This rod carries the force of an air cylinder to a clevis. Its datum is the shoulder against which the piston is clamped. Behind it are the piston, 20 mm long with a 10 mm bore and a small O-ring at the shoulder, and an M10 nut 8.4 mm high, tightened to 6 kN. In front, the rod slides in a 16.03 mm bush and a 16 mm lip seal; with the rod drawn in, the housing ends at 68.5 mm. Beyond that come a lock nut, 7 mm high, and an M12 x 1.75 clevis that needs 12 mm of thread, and a spanner must hold the rod there. It pushes 1,257 N, pulls 1,056 N, sees blows of 3.6 kN and takes 40 N sideways at its tip. The air is unoiled, with paper dust about. The yearly need is 1,500.

Seal life depends on the surface, so I buy C45 bar ground to 16 f7, chromed and polished, and cut only the ends and flats. The 15.97 mm rod has 0.06 mm of play in the bush.

The front shoulder is at 79.5 mm. Four flats, 14 mm across and 6.5 mm long, start at 73 mm, so they stay outside the housing and a spanner reaches them. The M12 end is 22 mm long: 7 mm for the nut, 13.8 mm for the clevis and a chamfer. A 20° lead-in at the shoulder helps the seal over, but the flats cut through it and end in a sharp step 1 mm deep, so a fitting sleeve must cover the thread and flats while the seal goes on.

Behind the datum, a 9.97 mm journal centres the piston for 16 mm, then comes the M10 thread. Its undercut is the weakest section: 6,000 N on 46.6 mm² is 129 MPa. The preload exceeds the 3.6 kN blow, so the piston stays clamped. Both undercuts have a 1 mm radius at the shoulder. The cut steel is bare and gets oil.

The model, in FreeCAD:

```python
"""Piston rod."""

import math
import FreeCAD as App
import Part
from FreeCAD import Vector

STROKE = 25
EDGE = 0.3
LEAD, LEAD_ANGLE = 1.5, 20  # lead-ins that a seal passes
LEAD_SLOPE = math.tan(math.radians(LEAD_ANGLE))
LEAD_RISE = LEAD * LEAD_SLOPE
BARREL_L = 62
SPIGOT_L = 6
BUMPER_PROUD = 2.5
PISTON_BORE = 10
PISTON_L = BARREL_L - STROKE - 2 * (SPIGOT_L + BUMPER_PROUD)
ROD_SIZE = 16
ROD_D = ROD_SIZE - 0.03  # f7 bar, sold ground, hard chromed and polished to Ra 0.2
ROD_L = 79.5
FLATS_AF, FLATS_L = 14, 6.5
END_D = 12
END_L = 22
END_TIP = 1.2
END_RELIEF_D, END_RELIEF_W = 9.4, 2  # short undercut under the nut
JOURNAL_D, JOURNAL_L = PISTON_BORE - 0.03, PISTON_L - 4
STUD_D = 10
STUD_L = PISTON_L + 11
STUD_TIP = 1
STUD_RELIEF_D, STUD_RELIEF_W = 7.7, 3
RELIEF_R = 1  # root of both undercuts at the shoulder


def rim(part, d, z):
    """The round edges of that diameter at that height."""
    circles = [e for e in part.Edges if isinstance(e.Curve, Part.Circle)]
    return [e for e in circles if abs(2 * e.Curve.Radius - d) < 0.001 and abs(e.Curve.Center.z - z) < 0.001]


profile = [
    (0, -STUD_L),
    (STUD_D / 2, -STUD_L),
    (STUD_D / 2, -JOURNAL_L - STUD_RELIEF_W),
    (STUD_RELIEF_D / 2, -JOURNAL_L - STUD_RELIEF_W),
    (STUD_RELIEF_D / 2, -JOURNAL_L),
    (JOURNAL_D / 2, -JOURNAL_L),
    (JOURNAL_D / 2, 0),
    (ROD_D / 2, 0),
    (ROD_D / 2, ROD_L - LEAD),
    (ROD_D / 2 - LEAD_RISE, ROD_L),
    (END_RELIEF_D / 2, ROD_L),
    (END_RELIEF_D / 2, ROD_L + END_RELIEF_W),
    (END_D / 2, ROD_L + END_RELIEF_W),
    (END_D / 2, ROD_L + END_L),
    (0, ROD_L + END_L),
    (0, -STUD_L),
]
face = Part.Face(Part.makePolygon([Vector(x, 0, z) for x, z in profile]))
rod = face.revolve(Vector(0, 0, 0), Vector(0, 0, 1), 360)
rod = rod.makeFillet(RELIEF_R, rim(rod, STUD_RELIEF_D, -JOURNAL_L))
rod = rod.makeFillet(RELIEF_R, rim(rod, END_RELIEF_D, ROD_L))
rod = rod.makeChamfer(STUD_TIP, rim(rod, STUD_D, -STUD_L))
rod = rod.makeChamfer(END_TIP, rim(rod, END_D, ROD_L + END_L))
rod = rod.makeChamfer(EDGE, rim(rod, ROD_D, 0))

# four spanner flats
flats = Part.makeCylinder(ROD_SIZE, FLATS_L, Vector(0, 0, ROD_L - FLATS_L)).cut(
    Part.makeBox(FLATS_AF, FLATS_AF, FLATS_L, Vector(-FLATS_AF / 2, -FLATS_AF / 2, ROD_L - FLATS_L))
)

result = rod.cut(flats)
Part.show(result)
```
